We need the lower lid of a waterproof servo, under its electronics. It closes an aluminium case of 40.7 x 20.4 mm, corners R1, with M2 threads at ±17.4, ±7.3 mm from the middle. The case's side walls are 1.5 mm thick.

Taking the joint as datum, a circuit board of 36.6 x 15.2 x 1 mm, corners cut by 4 mm, has its underside 1.9 mm down. Leave 2 mm below it for its parts. The board hangs on two solder tabs and must survive a 1 m drop in a mailing box.

At one end the lid also closes a 5.6 mm wide notch that holds a rubber lead seal. The seal's flanges stand 1.7 mm apart and hang 0.9 mm below the joint. Toward the other end the case has a 16.2 mm bore for the motor, centred 11.1 mm from the middle, which leaves 1.15 mm of end wall. The side walls are flat inside from 3.5 mm on the motor's side of the middle to 12.3 mm on the notch's side. Use the 34 x 0.7 mm O-ring we already stock. The bay leaves 9 mm below the joint. Mud and short dunkings are normal. 20,000 a year.

The lid carries no bearings or gear pins, so it can be used straight from the mould, in PA6-GF30. It is 5.4 mm deep with a 1.2 mm floor. The walls are 1.7 mm, which fits between the lead seal's flanges and leaves room for an O-ring groove in the rim. The groove is 0.53 mm deep and squeezes the 0.7 mm cord by 24%. At the motor's bore its inner edge overhangs the case's end wall by 0.1 mm, but the squeezed cord's flat, some 0.3 mm wide, still lies wholly on the wall.

A ledge in each corner stands 0.3 mm under the board. It carries nothing in use, but catches the board in a drop before the solder tabs take the whole knock.

Four ribs rise 1 mm past the rim and centre the lid crosswise between the case's long walls, with 0.05 mm of play. The corners are solid for the M2 screws. Their heads are sunk 0.4 mm inside the base, each against a pocket for a small sealing ring.

The part in CadQuery (millimetres):

```python
"""Bottom cover, the lower lid. z = 0 is the outside of its base and the joint is at z = 5.4; the lead's notch is at the +X end."""

import math

import cadquery as cq

CASE_L, CASE_W, CORNER_R = 40.7, 20.4, 1.0
BASE_H = 5.4
CASE_H = 17.4
CASE_TOP = BASE_H + CASE_H
WALL = 1.5
SCREW_X, SCREW_Y = 17.4, 7.3
SCREW_CLEAR = 2.2
HEAD_D = 4.0
RING_POCKET_D, RING_POCKET_H = 3.1, 0.4
DRAFT = 0.6
EDGE, LEAD_IN, FILLET = 0.1, 0.3, 0.4
DECK_R = 1.5
SPIGOT_H = 0.8
RECESS_L, RECESS_W, RECESS_DEPTH, RECESS_R = 5.0, 4.6, 0.9, 1.5
FLOOR, BASE_WALL, HEAD_SEAT = 1.2, 1.7, 2.0
DIMPLE_D, DIMPLE_H = 3, 0.25  # keeps the gate's stub off the base
ROOM_CORNER, LEDGE_CORNER, LEDGE_PLAY = 4.8, 6.8, 0.3  # a ledge under each corner of the board catches it in a knock
LIP_X, LIP_L, LIP_T, LIP_H, LIP_PLAY = (-2, 10.5), 3.0, 0.8, 1.0, 0.05
GROOVE_W, GROOVE_H = 0.8, 0.53
MOTOR_L = 17.5
MOTOR_Z = CASE_TOP - SPIGOT_H
BOARD_T = 1.0
BOARD_TOP = MOTOR_Z - MOTOR_L
SCREW_PLACES = [(sx * SCREW_X, sy * SCREW_Y) for sx in (-1, 1) for sy in (-1, 1)]


def level(z):
    return cq.Workplane("XY", origin=(0, 0, z))


def octagon(length, width, corner, radius, z):
    x, y = length / 2, width / 2
    points = [
        (x, y - corner), (x - corner, y), (corner - x, y), (-x, y - corner),
        (-x, corner - y), (corner - x, -y), (x - corner, -y), (x, corner - y),
    ]
    outline = cq.Wire.makePolygon([cq.Vector(px, py, z) for px, py in points], close=True)
    outline = outline.fillet2D(radius, outline.Vertices())
    return level(z).newObject([outline]).toPending()


def rounded_rect(length, width, radius, z):
    return level(z).rect(length - 2 * radius, width - 2 * radius).offset2D(radius)


ledge = BOARD_TOP - BOARD_T - LEDGE_PLAY
cover = rounded_rect(CASE_L, CASE_W, CORNER_R, BASE_H).extrude(-BASE_H, taper=DRAFT)
recesses = (
    level(0)
    .rarray(CASE_L, CASE_W, 2, 2)
    .rect(2 * RECESS_L, 2 * RECESS_W)
    .extrude(RECESS_DEPTH)
    .edges("|Z")
    .fillet(RECESS_R)
)
dimple = cq.Workplane(obj=cq.Solid.makeCone(DIMPLE_D / 2, DIMPLE_D / 2 - DIMPLE_H, DIMPLE_H))
cover = cover.cut(recesses).cut(dimple)

# Room for the board, with a ledge in each corner
room_l, room_w = CASE_L - 2 * BASE_WALL, CASE_W - 2 * BASE_WALL
cover = (
    cover
    .cut(octagon(room_l, room_w, ROOM_CORNER, 1, BASE_H).extrude(ledge - BASE_H))
    .cut(octagon(room_l, room_w, LEDGE_CORNER, 1, ledge).extrude(FLOOR - ledge, taper=DRAFT))
    .edges(cq.selectors.BoxSelector((-CASE_L, -CASE_W, FLOOR - EDGE), (CASE_L, CASE_W, FLOOR + EDGE)))
    .fillet(FILLET)
)

# Four ribs rise past the rim and centre the cover crosswise in the aluminium case
rib_places = [(x, side * (CASE_W / 2 - WALL - LIP_PLAY - LIP_T / 2)) for x in LIP_X for side in (-1, 1)]
spread = 2 * (BASE_H - FLOOR) * math.tan(math.radians(DRAFT))
rib_feet = (
    level(FLOOR)
    .pushPoints(rib_places)
    .rect(LIP_L + spread, LIP_T + spread)
    .extrude(BASE_H - FLOOR, taper=DRAFT)
)
lips = level(BASE_H).pushPoints(rib_places).rect(LIP_L, LIP_T).extrude(LIP_H)
cover = cover.union(rib_feet).union(lips).edges(">Z").chamfer(LEAD_IN)

# Groove of the lower seal, and screw seats with a pocket for the sealing ring
groove = rounded_rect(
    CASE_L - BASE_WALL + GROOVE_W, CASE_W - BASE_WALL + GROOVE_W, DECK_R + GROOVE_W / 2, BASE_H
).extrude(-GROOVE_H)
groove = groove.cut(
    rounded_rect(
        CASE_L - BASE_WALL - GROOVE_W, CASE_W - BASE_WALL - GROOVE_W, DECK_R - GROOVE_W / 2, BASE_H
    ).extrude(-GROOVE_H)
)
cover = cover.cut(groove)
for radius, height in (
    (HEAD_D / 2 + 0.1, HEAD_SEAT),
    (RING_POCKET_D / 2, HEAD_SEAT + RING_POCKET_H),
    (SCREW_CLEAR / 2, BASE_H),
):
    cover = cover.cut(level(0).pushPoints(SCREW_PLACES).circle(radius).extrude(height))

result = cover
```
